Thermocouples enter a vacuum furnace through its double, water-cooled wall. Each needs a passage that keeps vacuum, water and room air apart.

- Radii from the chamber's axis: the inner shell runs from 610 to 618 mm, the water from 618 to 638, the jacket from 638 to 642. Both walls are 304L, with holes 30 mm in diameter in line.
- The thermocouple has an 8 mm ceramic sheath and a vacuum gland with a male G1/2 thread, 14 mm long, and a 27 mm hexagon. The gland seats at radius 665 mm.
- Inside: 10⁻⁵ torr, or inert gas at up to 1.1 bar over atmosphere. Water is at 3 bar.
- The hot zone reaches 1315 °C. The gland's seal must stay cool and out of its glare.
- The passage goes in from outside. Four per furnace, 48 a year.

The passage is one turned piece of 304L, 58 mm long, welded to both walls. It has no joint in the water, and 20 mm of its length is cooled directly.

The inner part is 30 mm in diameter and fits both holes. It ends at radius 607, 3 mm inside the shell, so the vacuum seam can be laid from within. Outside the jacket the body grows to 36 mm. That step stops it on the jacket, and the outer face is wide enough for the gland's 27 mm hexagon.

The G1/2 port is 18 mm deep for the gland's 14 mm thread. It ends 5 mm outside the jacket, so the thread does not lie under the weld.

Below the port the bore is only 10 mm for 40 mm. The sheath has 1 mm of room all round, enough to pass the brittle ceramic, while the long narrow gap lets little heat radiation reach the seal.

CAD program (CadQuery, mm):

```python
"""Probe boss. z = 0 is its outer face, 665 mm from the chamber's axis; +z points outward."""

import cadquery as cq

BORE_R = 610
WALL = 8
WATER_GAP = 20
JACKET_T = 4
JACKET_IN = WALL + WATER_GAP
JACKET_R = BORE_R + JACKET_IN + JACKET_T
G12 = 20.96
BOSS_D, COUPLING_H = 30, 18
PROBE_D = 8
PROBE_BOSS_R = 665

d = BOSS_D
bore = PROBE_D + 2
port = G12

boss = (
    cq.Workplane("XY", origin=(0, 0, BORE_R - 3 - PROBE_BOSS_R))
    .circle(d / 2)
    .extrude(JACKET_R - (BORE_R - 3))
    .faces(">Z")
    .workplane()
    .circle((d + 6) / 2)
    .extrude(PROBE_BOSS_R - JACKET_R)
    .faces(">Z")
    .workplane()
    .cboreHole(bore, port, COUPLING_H)
)

result = boss
```
